The back of a robot tool changer needs closing, and the same part has to centre the changer on the robot's adapter plate.

Take the seat in the changer's body as zero, depths toward the robot, angles from the dowel, clockwise seen from the robot. The body has a recess 47 across and 2.4 deep, with M2 threads at radius 20.3 (90°, 180°, 270°). Four M4 screws pass through at radius 18.25 (15°, 105°, 195°, 285°) and clamp everything to the adapter.

The adapter is flat, with a 25 H7 recess 2.5 deep. Its 3 mm dowel at radius 20.3 goes on into a close slot in the body, which does the clocking. Inside, connectors within 12.5 of the axis stand 0.3 past the seat, and need some air. Electronics behind it call for IP40. It must come off with a small hexagon key once the changer is off the robot. We build 500 a year.

Centring is the exacting job, so the cover is turned from 6061-T6 bar on both sides, drilled on the mill and anodised.

The disc is 46.96 across, which leaves 0.04 mm of play in the body and no gap for a 1 mm wire. It is 2.5 thick and stands 0.1 proud of the 2.4 recess. The M4 screws therefore clamp it firmly between body and adapter.

The spigot is 24.98 across and 2 high, so it doesn't touch the bottom of the adapter's recess. It is hollow, with a 1 mm floor, to save mass. Round it, a step 28 across and 0.8 deep leaves 0.5 mm over the connectors.

Three countersinks on the robot's side hide the M2 heads, because that face must lie flat on the adapter. The dowel's hole is 3.3, so the dowel touches only the slot in the body.

CAD program (FreeCAD, mm):

```python
"""Rear cover. The dowel's hole lies on +x, the seat in the body at z = -34.6, and the robot is toward -z.

The angles below are the body's own; taking DOWEL_A off them counts them from the dowel.
"""

from math import cos, radians, sin

import FreeCAD as App
import Part
from FreeCAD import Vector

BOLT_R, BOLT_A, BOLT_HOLE = 18.25, 73, 4.3  # four M4 screws to the robot's adapter plate
BOLT_ANGLES = [BOLT_A + 90 * k for k in range(4)]
REAR_R, COVER_SCREW_ANGLES, DOWEL_A = 20.3, (58, 148, 238), 328
COVER_D, COVER_T, COVER_Z, COVER_SINK, DOWEL_CLEAR = 47, 2.5, -34.6, 4.7, 3.3
COVER_STEP_D, COVER_STEP_DEEP = 28, 0.8  # room for the plugs
SPIGOT_D, SPIGOT_H, SPIGOT_BORE, SPIGOT_FLOOR = 25 - 0.02, 2, 22, 1  # centres in the 25 H7 recess of the robot's adapter plate
SPIGOT_ROUND = 1  # between the bore and its floor
M2_CLEAR = 2.2
SLIP = 0.04
LEAD_IN = 0.3


def polar(r, angle):
    """The point r out along a direction."""
    return r * cos(radians(angle)), r * sin(radians(angle))


COVER_R, COVER_BACK = (COVER_D - SLIP) / 2, COVER_Z - COVER_T
SPIGOT_END = COVER_BACK - SPIGOT_H
FLOOR_Z = SPIGOT_END + SPIGOT_FLOOR
# (radius, z) points, from the top of the rounded corner around to its foot
COVER_PROFILE = [(SPIGOT_BORE / 2, FLOOR_Z + SPIGOT_ROUND), (SPIGOT_BORE / 2, COVER_Z - COVER_STEP_DEEP), (COVER_STEP_D / 2, COVER_Z - COVER_STEP_DEEP),
                 (COVER_STEP_D / 2, COVER_Z), (COVER_R - LEAD_IN, COVER_Z), (COVER_R, COVER_Z - LEAD_IN), (COVER_R, COVER_BACK), (SPIGOT_D / 2, COVER_BACK), (SPIGOT_D / 2, SPIGOT_END + 0.5),
                 (SPIGOT_D / 2 - 0.5, SPIGOT_END), (0, SPIGOT_END), (0, FLOOR_Z), (SPIGOT_BORE / 2 - SPIGOT_ROUND, FLOOR_Z)]
COVER_BOLT_HOLES = [polar(BOLT_R, angle - DOWEL_A) for angle in BOLT_ANGLES]
COVER_SCREW_HOLES = [polar(REAR_R, angle - DOWEL_A) for angle in COVER_SCREW_ANGLES]

points = [Vector(r, 0, z) for r, z in COVER_PROFILE]
middle = Vector(SPIGOT_BORE / 2 - SPIGOT_ROUND * (1 - sin(radians(45))), 0,
                FLOOR_Z + SPIGOT_ROUND * (1 - cos(radians(45))))
corner = Part.Arc(points[-1], middle, points[0]).toShape()
section = Part.Face(Part.Wire(Part.makePolygon(points).Edges + [corner]))
cover = section.revolve(Vector(0, 0, 0), Vector(0, 0, 1), 360)

holes = []
for x, y in COVER_BOLT_HOLES:
    holes.append(Part.makeCylinder(BOLT_HOLE / 2, COVER_T + 2, Vector(x, y, COVER_BACK - 1)))
holes.append(Part.makeCylinder(DOWEL_CLEAR / 2, COVER_T + 2, Vector(REAR_R, 0, COVER_BACK - 1)))
for x, y in COVER_SCREW_HOLES:
    drill = Part.makeCylinder(M2_CLEAR / 2, COVER_T + 2, Vector(x, y, COVER_BACK - 1))
    sink = Part.makeCone(COVER_SINK / 2, 0, COVER_SINK / 2, Vector(x, y, COVER_BACK))  # 90 degrees
    holes.append(drill.fuse(sink))

result = cover.cut(holes)
Part.show(result)
```
